- Purpose: close the rear of a drone's battery box. It is opened at every battery change, by hand and without tools.
- Datum: middle of the box's floor, at its flat rear face.
- The face is 210 mm wide and 155 mm high, and narrows to 188 mm at the top. The floor runs on 5 mm behind it, under the door's foot and the heads of the lower screws.
- Threaded M4 inserts lie at (±108, 5.2) and (0, 147).
- The battery weighs 9 kg and ends 3.5 mm inside the face. Two foam pads, 5 mm thick, centred at (±80, 85), go between it and the door.
- Two 8.5 mm leads leave the battery side by side about x = -55, at z 51, and a 3 mm one below them at z 43. They stay on the battery when the door comes off.
- Load: the battery's own weight, 88 N, when the aircraft is tipped on its tail.
- Spray, detergent; 120 a year.

A flat face needs only a flat door, so this is one laser-cut blank of 1.5 mm 5052-H32, painted. It needs neither bend nor mould.

The battery presses at z 85, between the two lower screws and the upper one: 88 × 80 × 62 / 142 = 3,070 N mm. Over the door's 208 mm width that is about 39 MPa on average. The strip outside the leads' slot is only 37 mm wide and bears more: its screw holds 19 N, 58 mm below the slot's top, which makes about 80 MPa. Both are well within this alloy, which yields at about 190 MPa.

The leads decide the cut-out. It is a slot 24 mm wide, open at the foot and 63 mm high, so the door lifts away over leads that stay put. The two thick ones are about 17 mm wide together, which leaves room for a rubber trim on the edge. The slot's upper corners have a 6 mm radius, so the trim can follow them.

Three 4.5 mm holes take M4 thumb screws. The foot widens to 228 mm to reach the lower two, and the outer corners are rounded to 3 mm for the hand.

The model, in build123d:

```python
"""Box door. The top of the box's floor, the brief's datum, is at z = 395 here; y = 0 is the box's rear face."""

from build123d import *

CLEAR = {2: 2.4, 3: 3.4, 4: 4.5, 5: 5.5, 6: 6.6, 8: 8.4}
FLOOR_Z = 395
BOX_W = 210
BOX_TOP = 525
BOX_HUMP = 550
DOOR_T = 1.5
DOOR_SCREWS = [(108, 400.2), (0, 542), (-108, 400.2)]
BATTERY_LEAD = (-55, 450)
DOOR_CORNER = 3
DOOR_SLOT_R = 6
X, Y, Z = Vector(1, 0, 0), Vector(0, 1, 0), Vector(0, 0, 1)
ADD = Mode.ADD
CUT = Mode.SUBTRACT
ACROSS = {"x": Plane.YZ, "y": Plane.XZ, "z": Plane.XY}


def mirrored(half):
    """An outline from its half on +x."""
    return [*half, *((-x, y) for x, y in reversed(half) if x)]


def pad(sketch, along, start, end, mode=ADD, draft=0):
    """Extrudes a sketch between two coordinates, narrowing by the draft. The sketch's own x and y are the two other axes, in alphabetical order."""
    plane = ACROSS[along].offset(-start if along == "y" else start)
    extrude(plane.location * sketch, end - start, dir={"x": X, "y": Y, "z": Z}[along], taper=draft, mode=mode)


def prism(points, along, start, end, r=0, mode=ADD, draft=0):
    with BuildSketch() as outline:
        Polygon(*points, align=None)
        if r:
            fillet(outline.vertices(), r)
    pad(outline.sketch, along, start, end, mode, draft)


def block(x, y, z, r=0, along="z", mode=ADD, draft=0):
    """A box between pairs of coordinates (one number: that wide, centred), with its edges along one axis rounded."""
    spans = {k: sorted(v) if isinstance(v, tuple) else (-v / 2, v / 2) for k, v in zip("xyz", (x, y, z))}
    (u0, u1), (v0, v1) = (span for k, span in spans.items() if k != along)
    prism([(u0, v0), (u1, v0), (u1, v1), (u0, v1)], along, *spans[along], r, mode, draft)


def rod(at, along, d, length, mode=ADD):
    with BuildSketch(Plane(at, z_dir=along)) as section:
        Circle(d / 2)
    extrude(section.sketch, length, mode=mode)


def turned(profile, at=(0, 0, 0), along=Z, mode=ADD):
    """Revolves a profile of (radius, height) about an axis."""
    plane = Plane(at, z_dir=along)
    with BuildSketch(Plane(at, x_dir=plane.x_dir, z_dir=-plane.y_dir)) as section:
        Polygon(*profile, align=None)
    revolve(section.sketch, Axis(at, along), mode=mode)


def hole(at, along, d, depth, lead_in=0):
    if lead_in:
        turned([(0, 0), (d / 2 + lead_in, 0), (d / 2, lead_in), (d / 2, depth), (0, depth)], at, along, CUT)
    else:
        rod(at, along, d, depth, CUT)


DOOR_OUTLINE = mirrored([(DOOR_SCREWS[0][0] + 6, FLOOR_Z), (DOOR_SCREWS[0][0] + 6, FLOOR_Z + 12), (BOX_W / 2, FLOOR_Z + 24), (BOX_W / 2 - 2, BOX_TOP + 6), (BOX_W / 2 - 11, BOX_HUMP)])
DOOR_SLOT = (BATTERY_LEAD[0] - 12, BATTERY_LEAD[0] + 12), (FLOOR_Z - 10, BATTERY_LEAD[1] + 8)  # for the battery's leads

with BuildPart() as door:
    prism(DOOR_OUTLINE, "y", 0, DOOR_T, r=DOOR_CORNER)
    block(DOOR_SLOT[0], (0, DOOR_T), DOOR_SLOT[1], r=DOOR_SLOT_R, along="y", mode=CUT)
    for x, z in DOOR_SCREWS:
        hole((x, 0, z), Y, CLEAR[4], DOOR_T)

result = door.part
```
